A shear's cutting beam hangs on this part, through an eccentric sleeve that turns on it when the blade gap is set. Distances are from the frame's outer face, going inward.

- Frame: 60 mm plate with a 90 mm H6 bore, its outer mouth chamfered 3.5 mm. Round it are eight M12 threads on a 114 mm circle, the first at 22.5°, 27 mm deep.
- Sleeve: 70 mm H6 bore, from 79 to 145 mm, its mouth at 79 mm chamfered 3.5 mm. It needs a stop at 79 mm and about 0.3 mm of end play.
- Gear sector: screwed to the sleeve and turning with it, round the part from 64 to 83 mm, with a 95 mm bore.
- A 10 mm keeper plate holds the sleeve at the inner end, by three M8 × 20 screws on a 42 mm circle.
- The beam loads it with 100 kN at 120 mm, at every cut.
- The sleeve's bore is greased weekly, from outside the frame.
- The part must come out from outside, without hammering.
- The frame's lower edge is 102 mm below the axis.
- 500 a year.

The pin is a cantilever. At its step to the 70 mm journal, the load acts 41 mm away: 4.1 kN·m over 33,700 mm³ is 122 MPa, repeated at every cut. I use toughened 42CrMo4 and 3 mm fillets at the step and under the flange.

The 90.04 mm seat is tight in the frame. It runs on to 79 mm, where its end stops the sleeve. The load makes 9 kN·m about the middle of the plate, so a 150 × 25 mm flange with eight M12 screws shares the work. Upsetting a billet forms flange and pin in one piece and saves turning most of a 150 mm bar to chips.

The journal is 69.97 mm, for 0.03 mm of play, and ends 0.3 mm beyond the sleeve. It is ground in one holding with the seat. A 5 mm drilling and a 4 mm cross hole lead grease from an M6 nipple in the outer face to a groove round the journal. Two M12 threads in the flange take screws that jack the pin out.

The model, in CadQuery:

```python
"""Pivot pin. Tight in the frame and clamped by its flange. Two screws in the jacking threads draw it out; it is greased from outside.

z = 0 is the frame's outer face and z runs outward, so the brief's distances are negative here.
"""

from math import radians, tan
import cadquery as cq

END_PLAY = 0.3
DRIVE = 0.04
EDGE, LEAD = 0.5, 1  # chamfers: broken edge, lead-in
PITCH = {5: 0.8, 6: 1, 8: 1.25, 10: 1.5, 12: 1.75}  # ISO metric coarse
CORE = {5: 4.2, 6: 5, 8: 6.8, 10: 8.5, 12: 10.2}
SCREW = 8
SCREW_TAP = 18
SCREWS = 3
FRAME_T = 60
BOLT_START = 30
SECTOR_T = 19
SECTOR_GAP = 4
PIVOT_FLANGE_D, PIVOT_FLANGE_T = 150, 25
PIVOT_SEAT_D, PIVOT_D, PIVOT_PLAY, PIVOT_FILLET = 90, 70, 0.03, 3
PIVOT_SCREW = 12
PIVOT_SCREWS = 8
PIVOT_CIRCLE = 114
PIVOT_HOLE = 13.5
PIVOT_CBORE_D = 20
PIVOT_CBORE_DEPTH = 13
BEARING_W = 50
REGISTER_L = 4
COLLAR_T = 10
ABUTMENT_L = 2
KEEPER_CIRCLE = 42
NIPPLE = 6
NIPPLE_TAP = 8
GREASE_D = 4
GREASE_GROOVE_W = 6
GREASE_GROOVE_D = PIVOT_D - 2
ECCENTRIC_Z = -FRAME_T - SECTOR_GAP - SECTOR_T
STAND_OFF = COLLAR_T + ABUTMENT_L  # of the beam's eye from the sector
ECCENTRIC_L = STAND_OFF + BEARING_W
PIVOT_STEP, PIVOT_END = ECCENTRIC_Z + REGISTER_L, ECCENTRIC_Z - ECCENTRIC_L - END_PLAY
GREASE_Z = ECCENTRIC_Z - ECCENTRIC_L / 2
GREASE_DEPTH = PIVOT_FLANGE_T - GREASE_Z + GREASE_D


def blind_hole(d, depth, core, core_depth):
    """A tapped or reamed hole under z = 0, with the drilled hole and its point beyond."""
    point = core / 2 / tan(radians(70))
    return (
        cq.Workplane("XZ")
        .polyline([(0, 0), (0, -core_depth - point), (core / 2, -core_depth), (core / 2, -depth), (d / 2, -depth), (d / 2, 0)])
        .close()
        .revolve(360, (0, 0, 0), (0, 1, 0))
    )


def tapped_hole(d, depth):
    return blind_hole(d, depth, CORE[d], depth + 3 * PITCH[d])


def corner_edge(d, z):
    """Selector of the circle where a shoulder at z meets the diameter d."""
    r = d / 2 + 1
    return cq.selectors.BoxSelector((-r, -r, z - 1), (r, r, z + 1), boundingbox=True)


seat, journal = PIVOT_SEAT_D + DRIVE, PIVOT_D - PIVOT_PLAY
low = GREASE_Z - GREASE_GROOVE_W / 2

# turned body
flange = (
    cq.Workplane()
    .circle(PIVOT_FLANGE_D / 2)
    .extrude(PIVOT_FLANGE_T)
    .faces(">Z").edges().chamfer(LEAD)
    .faces("<Z").edges().chamfer(EDGE)
)
seat_body = cq.Workplane().circle(seat / 2).extrude(PIVOT_STEP).faces("<Z").edges().chamfer(LEAD)
journal_body = (
    cq.Workplane(origin=(0, 0, PIVOT_STEP))
    .circle(journal / 2)
    .extrude(PIVOT_END - PIVOT_STEP)
    .faces("<Z").edges().chamfer(LEAD)
)
pin = (
    flange.union(seat_body)
    .union(journal_body)
    .edges(corner_edge(journal, PIVOT_STEP) + corner_edge(seat, 0))
    .fillet(PIVOT_FILLET)
)

# flange screws and jacking holes
pin = (
    pin.faces(">Z").workplane()
    .polarArray(PIVOT_CIRCLE / 2, 180 / PIVOT_SCREWS, 360, PIVOT_SCREWS)
    .cboreHole(PIVOT_HOLE, PIVOT_CBORE_D, PIVOT_CBORE_DEPTH)
    .polarArray(PIVOT_CIRCLE / 2, 0, 360, 2)
    .cboreHole(PIVOT_SCREW, PIVOT_CBORE_D, PIVOT_CBORE_DEPTH)
)

# keeper screws, in the end of the journal
keeper_hole = tapped_hole(SCREW, SCREW_TAP).rotate((0, 0, 0), (1, 0, 0), 180).val()
keeper_holes = (
    cq.Workplane(origin=(0, 0, PIVOT_END))
    .polarArray(KEEPER_CIRCLE / 2, BOLT_START, 360, SCREWS)
    .eachpoint(lambda loc: keeper_hole.moved(loc))
)
pin = pin.cut(keeper_holes)

# grease groove, nipple bore and cross hole
groove = (
    cq.Workplane(origin=(0, 0, low))
    .circle(PIVOT_D / 2)
    .circle(GREASE_GROOVE_D / 2)
    .extrude(GREASE_GROOVE_W)
)
nipple_bore = blind_hole(NIPPLE, NIPPLE_TAP, CORE[NIPPLE], GREASE_DEPTH).translate((0, 0, PIVOT_FLANGE_T))
cross_hole = cq.Workplane("XZ", origin=(0, 0, GREASE_Z)).circle(GREASE_D / 2).extrude(-PIVOT_D / 2)
pin = pin.cut(groove).cut(nipple_bore).cut(cross_hole)

result = pin
```
